The foremost cross frame of a survey drone keeps the thin nose shell in shape. It also holds the front of the battery tray and the end of the cooling duct. Heights are from the ground under the belly, and widths from the centre line.

- Shell: at the frame's front face its inside is a rounded rectangle 119.0 mm wide, from 35.7 to 127.1 mm high. It widens rearwards. The frame is bonded in.
- Cooling duct: an upright oval, 31.7 x 15.7 mm outside, centred at height 73 mm, passes through.
- Tray: a central tongue 20 mm wide, from 43 to 46 mm high, enters from behind.
- Load: up to 40 N downwards from the tongue.
- Surroundings: -15 to +35 °C, with damp cooling air.
- Mass matters, as in all of the airframe.
- Quantity: 120 a year.

All the interfaces lie in one plane, so a flat plate does the job. It is laser-cut from 3 mm plywood and varnished against damp. The outline follows the shell with 0.1 to 0.2 mm for adhesive, taken at the narrower front side so that the square-cut edge fits.

The duct has a 32 x 16 mm oval and the tray's tongue a slot 20.2 mm wide. About 7 mm of wood stays under that slot. As a 20 mm beam under 40 N it sees 100 N mm, or about 4 MPa, which is low for plywood.

Two windows, 30 x 56 mm with 12 mm corners, take out weight. They leave 8 mm beside the duct and about 13 mm at the sides at mid-height, so the shell is still backed by an unbroken ring.

The part in CadQuery (millimetres):

```python
"""Nose frame."""

import math
import cadquery as cq

SHELL = 1.0
GLUE = 0.1
SLOT_PLAY = 0.2
PLY = 3
LENGTH, HALF_WIDTH, DECK, KEEL, NOSE_Z = 1378, 80, 160, 1, 87
DECK_SWELL, KEEL_SWELL, SIDE_SWELL = (285, 2.4), (320, 3.3), (145, 2.5)
DECK_TAPER, KEEL_TAPER, SIDE_TAPER = (650, 2), (580, 2.1), (605, 2)
TAIL_DECK, TAIL_KEEL, TAIL_HALF = 96, 71, 32
SQUARENESS, NOSE_SQUARENESS, TAIL_SQUARENESS = 7, 3.6, 4.3
CROWN = 0.045  # deck and belly close in by this slope from the centre line to each side
INLET_W, INLET_H, INLET_Z = 16, 32, 73
NOSE_FRAME_Y = 43.5
SILL = 43  # the underside of the tray and its tongue
FLOOR = SILL + PLY


def steps(first, last, count):
    return [first + (last - first) * k / count for k in range(count + 1)]


def hull_surface(y, turn):
    """The outer skin at station y, so many degrees round from the middle of the deck."""
    def swell(length, fullness):
        return math.sqrt(1 - (1 - min(y / length, 1)) ** fullness)

    def taper(start, power):
        return (max(y - start, 0) / (LENGTH - start)) ** power

    top = NOSE_Z + (DECK - NOSE_Z) * swell(*DECK_SWELL) - (DECK - TAIL_DECK) * taper(*DECK_TAPER)
    bottom = NOSE_Z - (NOSE_Z - KEEL) * swell(*KEEL_SWELL) + (TAIL_KEEL - KEEL) * taper(*KEEL_TAPER)
    half = HALF_WIDTH * swell(*SIDE_SWELL) - (HALF_WIDTH - TAIL_HALF) * taper(*SIDE_TAPER)
    n = SQUARENESS - (SQUARENESS - NOSE_SQUARENESS) * max(1 - y / 300, 0) ** 3 - (SQUARENESS - TAIL_SQUARENESS) * taper(700, 2)
    across, up = math.sin(math.radians(turn)), math.cos(math.radians(turn))
    reach = (abs(across) ** n + abs(up) ** n) ** (-1 / n)
    x = half * reach * across
    high = (top - bottom) / 2 - CROWN * abs(x)
    return cq.Vector(x, y, (top + bottom) / 2 + high * reach * up)


def hull_normal(y, turn):
    here = hull_surface(y, turn)
    return (hull_surface(y, turn + 0.01) - hull_surface(y, turn - 0.01)).cross(hull_surface(y + 0.01, turn) - here).normalized()


def hull_point(y, turn, inset=0.0):
    return hull_surface(y, turn) - hull_normal(y, turn) * inset


def frame_outline(y):
    """Fits the shell at the frame's smaller face."""
    station = y - PLY / 2 - 0.6
    section = [hull_point(station, turn, SHELL + GLUE) for turn in steps(-180, 180, 48)]
    points = [(p.x, p.z) for p in section]
    points[-1] = points[0]
    quarter = len(points) // 4
    outline = cq.Workplane("XZ")
    for k in range(4):
        run = points[k * quarter:(k + 1) * quarter + 1]
        outline = outline.spline(run, parameters=list(range(len(run))))
    return outline.wire()


windows = (
    cq.Workplane("XZ")
    .pushPoints([(x0 + 15, (56 + 112) / 2) for x0 in (-46, 16)])
    .box(30, 112 - 56, 2 * PLY)
    .edges("|Y")
    .fillet(12)
)

result = (
    frame_outline(NOSE_FRAME_Y)
    .extrude(PLY / 2, both=True)
    .pushPoints([(0, INLET_Z)])
    .slot2D(INLET_H, INLET_W, 90)
    .cutThruAll()
    .cut(windows)
    .pushPoints([(0, (SILL + FLOOR + SLOT_PLAY) / 2)])
    .rect(2 * 10 + SLOT_PLAY, FLOOR + SLOT_PLAY - SILL)
    .cutThruAll()
)
```
